This is the front skin of a laboratory machine's main cabinet, 1,170 mm long and 620 mm deep. No screw or joint may show from the front.

Heights are from the floor, depths from the front face.
- The skin's lower edge is at 100 mm, above the castors.
- The deck's top is at 785 mm, flush with the skin. The deck's edge lies 17 mm in from the cabinet's front and ends.
- Separate end panels start 76 mm back from the front.
- Caps close the top corners, rounded to 30 mm in plan and 16 mm over the edge.
- The frame's tubes lie 16 mm in from the outside.
- Six brackets meet the skin's back, 260, 530 and 940 mm from the left end, undersides at 104 and 741 mm.
- People lean on it and push the machine by it, with about 100 N.
- Build rate: 30 a year.

To keep joints off the front, the panel turns both upright corners and runs 75 mm along each end. There it meets the end panels with a 1 mm seam. Its top edge rolls inward through a quarter circle of 16 mm radius and stops 1 mm short of the deck.

It is DC01 sheet, 1.5 mm thick, laser cut and rolled. This soft grade takes the 30 mm corners and the 16 mm edge without cracking, and thirty a year would not pay for a press tool. The bends also stiffen the sheet along its top and both sides, where people push.

One flat sheet can't be rolled in two directions at the same spot. The top roll therefore stops 30 mm from each corner, along the front and along the ends, and leaves an opening for the cap.

The face has no holes. The brackets are welded to its back, and paint covers the weld marks.

The model, in build123d:

```python
"""Front panel."""

import math
from build123d import *

MAIN_L = 1170
SKIRT_Z, DECK_Z = 100, 785
SKIN = 1.5
CORNER_R, EDGE_R = 30, 16  # upright corners, top edges
ROLL_Z = DECK_Z - EDGE_R
WRAP, REAR_STRIP = 75, 59  # how far front and rear panels reach round the ends, and the rear one over the top
PX = (1, 0, 0)
PY = (0, 1, 0)
NY = (0, -1, 0)
PZ = (0, 0, 1)
ADD = Mode.ADD
CUT = Mode.SUBTRACT


def at(point, z_way=PZ, x_way=None):
    """The place whose origin is point and whose z and x axes point these ways."""
    return Location(Plane(point, x_dir=x_way or (PY if abs(tuple(z_way)[0]) > 0.9 else PX), z_dir=z_way))


def on(point, way, distance):
    return tuple(p + w * distance for p, w in zip(point, way))


def profile(plane, *outlines):
    """A sketch of closed outlines; a corner (u, v, radius) is rounded."""
    with BuildSketch(plane) as sketch:
        for corners in outlines:
            turn = sum(a[0] * b[1] - b[0] * a[1] for a, b in zip(corners, [*corners[1:], corners[0]]))
            Polygon(*[c[:2] for c in (corners if turn > 0 else corners[::-1])], align=None)
        round_corners = [c for corners in outlines for c in corners if len(c) > 2 and c[2]]
        for radius in sorted({c[2] for c in round_corners}):
            fillet([v for v in sketch.vertices() if any(c[2] == radius and math.hypot(v.X - c[0], v.Y - c[1]) < 1e-4 for c in round_corners)], radius)
    return sketch.sketch


def prism(axis, ends, *outlines, mode=ADD):
    """Outlines extruded along X (drawn in y, z), Y (x, z) or Z (x, y) from one end to the other."""
    start = min(ends)
    plane, way = {"X": (Plane.YZ.offset(start), PX), "Y": (Plane.XZ.offset(-start), PY), "Z": (Plane.XY.offset(start), PZ)}[axis]
    extrude(profile(plane, *outlines), max(ends) - start, dir=way, mode=mode)


def top_roll(start, along, length):
    """The rolled top edge of a wall that runs along from start, with the inside on its left."""
    inward = (-along[1], along[0], 0)
    place = at(on((*start, ROLL_Z), inward, EDGE_R), along, PZ)
    with BuildSketch(Plane(place)) as section:
        Circle(EDGE_R)
        Circle(EDGE_R - SKIN, mode=CUT)
        Rectangle(EDGE_R, EDGE_R, align=Align.MIN, mode=Mode.INTERSECT)
    extrude(section.sketch, length, dir=along)


def wrap_panel(length, strip=False):
    """A wall that turns both upright corners; with strip, it runs on over the top."""
    r = CORNER_R - SKIN
    prism("Z", (SKIRT_Z, ROLL_Z), [(0, WRAP), (0, 0, CORNER_R), (length, 0, CORNER_R), (length, WRAP), (length - SKIN, WRAP), (length - SKIN, SKIN, r), (SKIN, SKIN, r), (SKIN, WRAP)])
    top_roll((CORNER_R, 0), PX, length - 2 * CORNER_R)
    top_roll((0, WRAP), NY, WRAP - CORNER_R)
    top_roll((length, CORNER_R), PY, WRAP - CORNER_R)
    if strip:
        edge, r = EDGE_R + 0.5, CORNER_R - EDGE_R - 0.5
        prism("Z", (DECK_Z - SKIN, DECK_Z), [(edge, EDGE_R, r), (length - edge, EDGE_R, r), (length - edge, REAR_STRIP), (edge, REAR_STRIP)])


with BuildPart() as panel:
    wrap_panel(MAIN_L)

result = panel.part
```
